- Holds a worm, its bearing and its motor beside a worm wheel in a robot's camera head.
- Datum: the wheel's axis (z) and the mounting face (z 0). The worm lies along x at y 32, z 22.
- Worm: 16 mm over its thread. One end runs in a bearing of 10 × 22 × 6 mm, which takes thrust both ways; the motor carries the other.
- Motor: 42 mm square, 22 mm pilot, M3 holes on a 31 mm square, its face at x 32.
- Wheel: 53 mm diameter, z 17 to 27. A 44 mm boss, 6 mm high, surrounds its axis on the mounting face.
- The mesh is set by sliding along y, from 3 mm out to 0.3 mm in; M5 screws come from below.
- An optical switch must look down on the wheel's hub from about z 38.
- Thrust: 6 N m / 25 mm = 240 N.
- Housing walls: 70 mm from the axis. 120 a year.

Bearing seat and motor pilot must share one axis, so both go in one rigid block. It is milled from 6061, 61 × 42 × 43 mm overall, and the seat is bored true to the hole through both walls. At 120 a year, a casting would need the same machining anyway.

A 19 mm hole runs through both walls, so the 16 mm worm slides in from the motor's side. The bearing sits in the far wall's outer face, with three M3 threads for a retainer against thrust the other way.

Two pressed 4 mm dowels, 53 mm apart, run in slots in the housing. They carry the 240 N and guide the slide into mesh. The base starts at y 24, which keeps it off the boss. It covers one motor hole, so three screws hold the motor. The far wall's top, at z 38, carries the switch.

CAD program (CadQuery, mm):

```python
"""Worm mount. The wheel's axis is z, and the mounting face z = 0."""

import cadquery as cq

UP = (0, 0, 1)
AHEAD = (1, 0, 0)
PITCH = {3: 0.5, 4: 0.7, 5: 0.8, 6: 1, 8: 1.25, 10: 1.5}  # ISO metric coarse
CLEAR = {3: 3.4, 4: 4.5, 5: 5.5, 6: 6.6, 8: 9, 10: 11}  # ISO 273 medium
PIN_FIT = 0.02


def corners(x, y):
    return [(x, y), (-x, y), (-x, -y), (x, -y)]


MODULE = 1
WHEEL_TEETH = 50
WORM_D = 14
WORM_Y = (WHEEL_TEETH * MODULE + WORM_D) / 2
WORM_H = 22
WORM_BEARING, WORM_SEAT, WORM_WAY = (10, 22, 6, 13.8), 21.985, 19  # 6900 in 22 N7 takes the thrust both ways; the stepper carries the worm's other end
MOUNT_FAR, MOUNT_NEAR, MOUNT_BASE, MOUNT_FAR_H = (-29, -20), (25, 32), 8, 38  # walls of the worm mount
MOUNT_SCREWS, HOME_SCREWS = [(-10, 46), (16, 46)], [(sum(MOUNT_FAR) / 2, y) for y in (24, 44)]
MOUNT_DOWELS, DOWEL_DEPTH = [(sum(wall) / 2, 48) for wall in (MOUNT_FAR, MOUNT_NEAR)], 7  # they take the worm's thrust
RETAINER_SCREWS = [(-12, 9), (3, -15), (-12, -10)]
STEPPER = 42
STEPPER_PILOT = 22
STEPPER_SCREWS = corners(15.5, 15.5)
STEPPER_FIXINGS = [STEPPER_SCREWS[k] for k in (0, 1, 3)]  # the mount's base lies over the fourth hole


def holes(plane, points, d, depth):
    """Cutters for round holes; a negative depth runs against the plane's normal."""
    return cq.Workplane(plane).pushPoints(points).circle(d / 2).extrude(depth)


def blind_threads(plane, points, d, depth):
    """Tapped holes, with the core drilled two pitches deeper."""
    deeper = 2 * PITCH[d] if depth > 0 else -2 * PITCH[d]
    return holes(plane, points, d, depth).union(holes(plane, points, d - PITCH[d], depth + deeper))


MOUNT_Y = (WORM_Y - STEPPER / 2, WORM_Y + STEPPER / 2)
MOUNT_BASE_Y, MOUNT_FAR_Y, MOUNT_H = 24, 19, WORM_H + STEPPER / 2

# The base, the motor wall and the far wall
base = (
    cq.Workplane("XY")
    .polyline([
        (MOUNT_FAR[0], MOUNT_FAR_Y),
        (MOUNT_FAR[1], MOUNT_FAR_Y),
        (MOUNT_FAR[1], MOUNT_BASE_Y),
        (MOUNT_NEAR[0], MOUNT_BASE_Y),
        (MOUNT_NEAR[0], MOUNT_Y[0]),
        (MOUNT_NEAR[1], MOUNT_Y[0]),
        (MOUNT_NEAR[1], MOUNT_Y[1]),
        (MOUNT_FAR[0], MOUNT_Y[1]),
    ])
    .close()
    .extrude(MOUNT_BASE)
    .edges("|Z")
    .filter(lambda e: abs(e.Center().y - MOUNT_BASE_Y) < 0.01)
    .fillet(3.5)
)
motor_wall = cq.Workplane("XY", origin=(MOUNT_NEAR[0], MOUNT_Y[0], 0)).box(
    MOUNT_NEAR[1] - MOUNT_NEAR[0], MOUNT_Y[1] - MOUNT_Y[0], MOUNT_H, centered=False
)
far_wall = cq.Workplane("XY", origin=(MOUNT_FAR[0], MOUNT_FAR_Y, 0)).box(
    MOUNT_FAR[1] - MOUNT_FAR[0], MOUNT_Y[1] - MOUNT_FAR_Y, MOUNT_FAR_H, centered=False
)

# Both ends of the worm's axis, with x up
face = cq.Plane((MOUNT_NEAR[1], WORM_Y, WORM_H), UP, AHEAD)
far = cq.Plane((MOUNT_FAR[0], WORM_Y, WORM_H), UP, AHEAD)
bottom = cq.Plane((0, 0, 0), AHEAD, UP)
far_top = cq.Plane((0, 0, MOUNT_FAR_H), AHEAD, UP)

result = (
    base.union(motor_wall)
    .union(far_wall)
    .cut(holes(face, [(0, 0)], STEPPER_PILOT, -2))
    .cut(holes(face, [(0, 0)], WORM_WAY, MOUNT_FAR[0] - MOUNT_NEAR[1]))
    .cut(holes(far, [(0, 0)], WORM_SEAT, WORM_BEARING[2]))
    .cut(blind_threads(far, RETAINER_SCREWS, 3, 5))
    .cut(holes(face, STEPPER_FIXINGS, CLEAR[3], MOUNT_NEAR[0] - MOUNT_NEAR[1]))
    .cut(holes(bottom, MOUNT_SCREWS, 5, MOUNT_BASE))
    .cut(holes(bottom, MOUNT_DOWELS, 4 - PIN_FIT, DOWEL_DEPTH))
    .cut(blind_threads(far_top, HOME_SCREWS, 3, -5))
)
```
